- Holds a filter panel up in the bottom of a flooded robot. A quarter turn by coin moves it over a fixed plastic shelf and draws the panel home.
- Zero: the lock's axis, on the panel's inner face. The lock's end is 10 mm round with flats 6 mm apart, 2.8 mm tall above a shoulder at 3.3 mm. An 8 mm washer and an M2.5 screw close it. When it is shut, its flats run toward the shelf.
- The shelf begins 11.5 mm from the axis. It rises from 1.6 to 3.2 mm over 4.5 mm, then stays level to a wall at 19.5 mm. Turned back, the cam points at a fixed web, whose edge is 18.4 mm from the axis.
- Fixed stops stand 7.5 mm from the axis, up to 6 mm high, and must meet the cam's side in both positions.
- Lifted full of water, which stands 290 mm deep over it, the panel pulls about 35 N on each lock.
- 400 a year, in sea water.

A flat finger on the lock's end is enough, because the shelf already has the ramp. I laser-cut it from 3 mm stainless 316, which holds a thin edge against the shelf and stands sea water.

- It reaches 18 mm from the axis: 2 mm onto the shelf's level part, and 1.5 mm short of the wall. Turned back, its tip clears the web by only 0.4 mm, so it can't be made longer.
- Its width of 15 mm brings its straight sides against the stops 7.5 mm from the axis. Turned back, that half-width also clears the shelf at 11.5 mm, so the panel comes out.
- The tip is a full round, so it climbs the ramp gradually and no corner digs into the plastic.
- The hole copies the lock's end with 0.1 mm of play a side. Its flats, 6.2 mm apart, carry the turn, and the 8 mm washer laps them by 0.9 mm.
- Beside the hole 8.8 mm of width is left. There 35 N x 13 mm gives about 35 MPa, far below what 316 bears.

The model, in build123d:

```python
"""Lock cam. z = 0 is its underside, 3.3 mm above the panel's inner face."""

from build123d import *

LOCK_D = 10
LOCK_FLATS = 6
CAM_REACH = 18
CAM_W = 15
CAM_T = 3

with BuildPart() as part:
    with BuildSketch():
        Circle(LOCK_D / 2 + 0.1)
        Rectangle(2 * LOCK_D, LOCK_FLATS + 0.2, mode=Mode.INTERSECT)
    hole = extrude(amount=CAM_T, mode=Mode.PRIVATE)
    with BuildSketch():
        with Locations(((CAM_REACH - CAM_W / 2) / 2, 0)):
            SlotOverall(CAM_REACH + CAM_W / 2, CAM_W)
    extrude(amount=CAM_T)
    add(hole, mode=Mode.SUBTRACT)

result = part.part
```
